Beside a robot's screen, three clear stripes in the black cover glass light up while it listens. A single lamp has to light all three evenly, without a bright spot. Depths are measured back from the front of the glass, positions from the middle of the stripes.
- Stripes: 15 × 2.5 mm each, 4 mm from centre to centre.
- Back of the glass, with its 0.4 mm of adhesive tape, at 1.5 mm. Behind it the shell has a window, 15.7 × 14.3 mm with 1.6 mm corners, down to 3.3 mm. A notch 4 mm high in the middle of its inboard side leaves 0.8 mm beside the part for the stub of the mould's gate.
- A flat carrier closes the space at 8.3 mm. It ends about 3 mm outboard of the middle.
- The lamp, 3 mm across with a 120 degree beam, stands in the middle, its tip at 7.5 mm.
- The part is held by glass, window and carrier alone, with no screw or glue.
- Two per robot, so 40,000 a year; the same piece should serve both sides.

One lamp for three stripes needs distance and something that scatters. The part is a plate of diffusing polycarbonate, 15.4 × 14 mm and 1.8 thick, which fills the window right behind the glass. The lamp's tip is 4.2 mm behind it, where a 120 degree beam is already 2 × 4.2 × 1.73 = 14.5 mm wide.

Wide isn't even, though. At that edge the beam has half its strength, has come twice as far and lands at 60 degrees, so the plate gets 0.5 × 0.25 × 0.5 = 1/16 of the light in the middle. The corners of the upper and lower stripes, 7.5 mm across and 5.25 mm up or down from the middle, get only (4.2² / (4.2² + 7.5² + 5.25²))² = 1/33. Scattering in 1.8 mm can't level that: the bare plate shows a bright spot. So a clear, self-adhesive film, 15 × 10.6 mm and 0.1 thick, is stuck on the plate's back, between the legs, which would keep a printing pad off the plate itself. The film carries fine, opaque black dots, which cover 32/33 of the area over the lamp and thin out to none at those corners. White ink would let through more light than the gaps between the dots. Top and bottom of the film are alike, so it too serves both sides. It is a piece of its own, and the program draws the moulding without it.

Two legs, 5 mm long and 1.2 thick, stand on the carrier and hold the plate forward. They run along the upper and lower edges, one on each side of the lamp, out of the middle of its beam. Even there, halfway from lamp to plate, their inner faces get 4.2² × 2.1 × 5.4 / (2.1² + 5.4²)² = 0.18 of the light in the middle of the plate. That is six times what the film lets through, and the legs would lead some of it into the plate beside the upper and lower stripes. So the film has two black flaps, 8.5 × 4.5 mm, which are creased and stuck to those faces. Outboard the legs stop 2.5 mm past the middle, because the carrier ends at about 3. Just beyond their ends, the plate above and below the film would get (4.2² / (4.2² + 3² + 5.4²))² = 0.10 of the light in the middle, right beside the stripes and three times what the film lets through. So the film also has two flat, black tabs, 4.8 × 1.5 mm with the outer corner rounded, which cover the plate there.

Top and bottom are alike, so the piece turned by half a turn fits the other side, and one mould makes both. The plate forms in one half of the mould and the legs in the other, with no slide.

CAD program (CadQuery, mm):

```python
"""Light guide. A diffusing plate behind the three stripes. It stands on the carrier, with one leg on each side of its lamp."""

import math
import cadquery as cq

THIN = 1.8
DRAFT = 1
PANEL_T = 1.5
GUIDE = (15.4, 14)
CARRIER_Z = -8.3


def taper(depth, angle=DRAFT):
    return abs(depth) * math.tan(math.radians(angle))


LEDGE = -PANEL_T - THIN


def rib(a, b, tip, root, thick=1.2, draft=0.7):
    """A drafted wall along z from a to b, of that thickness at its tip."""
    along, middle = cq.Vector(*b) - cq.Vector(*a), (cq.Vector(*a) + cq.Vector(*b)) * 0.5
    more = 2 * taper(root - tip, draft)
    return (
        cq.Workplane(cq.Plane((middle.x, middle.y, tip), along, (0, 0, 1)))
        .rect(along.Length, thick)
        .workplane(offset=root - tip)
        .rect(along.Length + more, thick + more)
        .loft(ruled=True)
    )


outline = cq.Sketch().rect(*GUIDE).vertices().fillet(1.5)
guide = (
    cq.Workplane("XY", origin=(0, 0, LEDGE))
    .placeSketch(outline)
    .extrude(THIN, taper=DRAFT)  # a dotted film, a piece of its own, is stuck on its back and evens the light
)
for y in (1 - GUIDE[1] / 2, GUIDE[1] / 2 - 1):
    guide = guide.union(rib((1.5 - GUIDE[0] / 2, y), (2.5, y), CARRIER_Z, LEDGE))

result = guide
```
